- Anchors the fixed end of a drag chain to the side of a rail on a bench. The chain weighs 0.13 kg and pulls only lightly.
- Datum: chain's first pivot, projected onto the bench and the rail's centre line; the chain leaves toward +x.
- Rail's side face at y = 40, with a slot at z = 10, throat 6.2, for M5 nuts. A 4 mm locating hole lies in the slot's bottom at x = -40.
- Chain lane y = 68 to 90. End tongue 15.4 wide, underside at z = 4.5, with M3 countersunk holes at x = -32 and -44, y = 79.
- Five leads come in from behind and lie on the tongue. Their cable tie at x = -20 reaches z = 13.2.
- The chain's upper run passes overhead. When worn it may sag onto leads and tie.
- 200 a year.

Three jobs meet here: fix the tongue, find the place along the rail, and keep a sagging chain off the leads. Sintered PA12 does them in one piece.

A wall 3 mm thick and 15 mm high stands against the rail, held by two M5 screws 48 mm apart. Between them a printed peg keys in the slot and enters the locating hole. A 2.5 mm base reaches across the bench to a pad 4.5 mm high under the tongue. Two brass M3 inserts are melted into the pad, since screws that come out for a new chain would soon wear threads in nylon.

On each side of the tongue stands a skid, 2.8 mm thick and 15.5 mm high, 2.3 mm above the tie. Its top slopes up from behind, so a low chain rides up and over. The 16.4 mm between the skids leaves the tongue 0.5 mm on each side, and the leads enter between them.

The part in CadQuery (millimetres):

```python
"""Chain foot. Holds the chain's fixed end; two skids would lift the upper run of a worn chain over leads and tie. Origin under the first pin, on the rail's centre line."""

import math
import cadquery as cq

LEAD_IN = 0.3
M5_CLEAR = 5.5
INSERT_D = 4
RAIL_W = 80
CELL = 20
LOW_SLOT_Z = CELL / 2
SLOT_THROAT = 6.2
SLOT_DEPTH = 6.3
PEG_HOLE, PEG_PLAY, PEG_L = 4, 0.4, 8.5  # holes in the slots' bottoms, which place the printed pieces along the rail
CARRIAGE_X = 610
CHAIN_Y = 79
LINK_PITCH = 20
LINK_W = 22
LINK_H = 15
TONGUE_SCREWS = (32, 44)
CHAIN_LINKS, CHAIN_FLAT = 43, 14  # links in all, and pins that lie on the table at mid-stroke
CHAIN_END = (CARRIAGE_X + 134, 33)  # the moving end's pivot: x, z
LOOP_IN, LOOP_BEND, LOOP_OUT = (1, 1, 1, 1, 1, 2, 14, 28), 30.5, (11, 6, 4)  # degrees from link to link into, round and out of the loop
TONGUE_SEAT = (-TONGUE_SCREWS[1] - 7, 7 - TONGUE_SCREWS[0])  # the pad's ends under the tongue, from its pivot
FOOT_X, FOOT_T, FOOT_PAD, FOOT_WALL, FOOT_H = (-71, -9), 2.5, 4.5, 3, 15  # from the fixed end's pivot
FOOT_SCREWS, FOOT_PEG_X = (-64, -16), 605  # the peg's x is from the rail's end
SKID_X, SKID_W, SKID_H, SKID_FLAT = (-58, -23), 2.8, LINK_H + 0.5, 5


def chain_headings(flat):
    """Each link's heading when the loop has rolled so many pins along the chain; it winds on until the last pin is level with the carriage's."""
    low, high = 3, 6
    for _ in range(40):
        wound = (low + high) / 2
        stretches = [*((1, bend) for bend in LOOP_IN), (wound, LOOP_BEND), *((1, bend) for bend in LOOP_OUT)]
        turns, start = [], flat
        for length, bend in stretches:
            turns.append((start, length, bend))
            start += length
        headings = [sum(bend * min(max(n - start, 0), length) for start, length, bend in turns) for n in range(CHAIN_LINKS)]
        low, high = (wound, high) if chain_pins(headings)[-1][1] > CHAIN_END[1] else (low, wound)
    return headings


def chain_pins(headings):
    """The pins' (x, z), with x from the fixed end's pivot."""
    pins = [(0, LINK_H / 2)]
    for a in headings:
        pins.append((pins[-1][0] + LINK_PITCH * math.cos(math.radians(a)), pins[-1][1] + LINK_PITCH * math.sin(math.radians(a))))
    return pins


HEADINGS = chain_headings(CHAIN_FLAT)
CHAIN_START = CHAIN_END[0] - chain_pins(HEADINGS)[-1][0]


def block(xs, ys, zs):
    """A box between limits."""
    return cq.Workplane("XY", origin=(xs[0], ys[0], zs[0])).box(xs[1] - xs[0], ys[1] - ys[0], zs[1] - zs[0], centered=False)


def about(size, middle=0):
    return middle - size / 2, middle + size / 2


def slot_peg():
    """Keys a printed piece in a slot, and its tip in the hole at the slot's bottom; the rail's face is y = 0."""
    key, tip, shoulder = (SLOT_THROAT - 0.6) / 2, (PEG_HOLE - PEG_PLAY) / 2, 0.8 - SLOT_DEPTH
    profile = [(0, 0), (0, -PEG_L), (tip - 2 * LEAD_IN, -PEG_L), (tip, 2 * LEAD_IN - PEG_L), (tip, shoulder), (key - 2 * LEAD_IN, shoulder), (key, shoulder + 2 * LEAD_IN), (key, 0)]
    return cq.Workplane("XY").polyline(profile).close().revolve(360, (0, 0, 0), (0, 1, 0))


peg, lane = slot_peg(), about(LINK_W, CHAIN_Y)
foot = (
    block(FOOT_X, (RAIL_W / 2, lane[0] - 2), (0, FOOT_T))
    .union(block((FOOT_X[0], SKID_X[1]), (RAIL_W / 2, lane[1]), (0, FOOT_T)))
    .union(block(FOOT_X, (RAIL_W / 2, RAIL_W / 2 + FOOT_WALL), (0, FOOT_H)))
    .union(block(TONGUE_SEAT, lane, (0, FOOT_PAD)))
)

skid = (
    cq.Workplane("XZ")
    .polyline([(SKID_X[0], FOOT_T), (SKID_X[1], FOOT_T), (SKID_X[1], SKID_H - 1), (SKID_X[1] - 1.5, SKID_H), (SKID_X[1] - SKID_FLAT, SKID_H)])
    .close()
    .extrude(-SKID_W)
)
for y in (lane[0], lane[1] - SKID_W):
    foot = foot.union(skid.translate((0, y, 0)))

tongue_holes = cq.Workplane("XY").pushPoints([(-x, CHAIN_Y) for x in TONGUE_SCREWS]).circle(INSERT_D / 2).extrude(FOOT_PAD)
screw_holes = (
    cq.Workplane("XZ", origin=(0, RAIL_W / 2, 0))
    .pushPoints([(x, LOW_SLOT_Z) for x in FOOT_SCREWS])
    .circle(M5_CLEAR / 2)
    .extrude(-FOOT_WALL)
)
foot = foot.cut(tongue_holes).cut(screw_holes)
foot = foot.union(peg.translate((FOOT_PEG_X - CHAIN_START, RAIL_W / 2, LOW_SLOT_Z)))

result = foot
```
